The tyre for a 13 g solar car: three per car, 15,000 a year, the same front and rear.

It sits on a plastic hub 6.9 mm long, 5.1 mm across at the middle and 5.04 at the ends. The hub's end faces run against stops, so keep the tyre clear of them. A beginner fits it by hand without glue, and it must not creep round the hub.

The rear wheel is driven directly by the motor: 0.23 mN m at the start, with 0.06 N on the wheel. Grip on smooth, perhaps dusty floors matters most. The motor's clip shares the rear axis and reaches 4.0 mm below it, and it must clear the floor. The deck lies 7.3 mm above that axis.

Grip asks for a soft rubber, so this is natural rubber, compression moulded. The mould parts at the shoulder and leaves no flash on the tread.

The outside is 10.5 mm as moulded, and runs at a radius of 5.4 mm once stretched onto the hub. That lifts the clip 5.4 - 4.0 = 1.4 mm off the floor and leaves 7.3 - 5.4 = 1.9 mm under the deck. A smaller tyre would push harder, but to no use: at this radius the thrust is 0.23 / 5.4 = 0.043 N. That already needs a friction of about 0.7 under 0.06 N, so a dusty floor will let it spin.

The bore is 4.5 mm, 0.6 under the hub, so the rubber's own stretch holds it without glue or ribs. Once fitted, it grows to about 10.8 mm across. At 6.3 mm wide it leaves 0.3 mm of hub bare at each end. The outer edges are rounded at 0.4 mm.

The model, in build123d:

```python
"""Tyre."""

from build123d import *

TYRE_D, TYRE_W, TYRE_EDGE = 10.5, 6.3, 0.4
TYRE_STRETCH = 0.6  # on the diameter
HUB_D = 5.1
TYRE_R = TYRE_D / 2

with BuildPart() as tyre:
    Cylinder(TYRE_R, TYRE_W)
    fillet(tyre.edges().filter_by(GeomType.CIRCLE), TYRE_EDGE)
    Hole((HUB_D - TYRE_STRETCH) / 2)

result = tyre.part
```
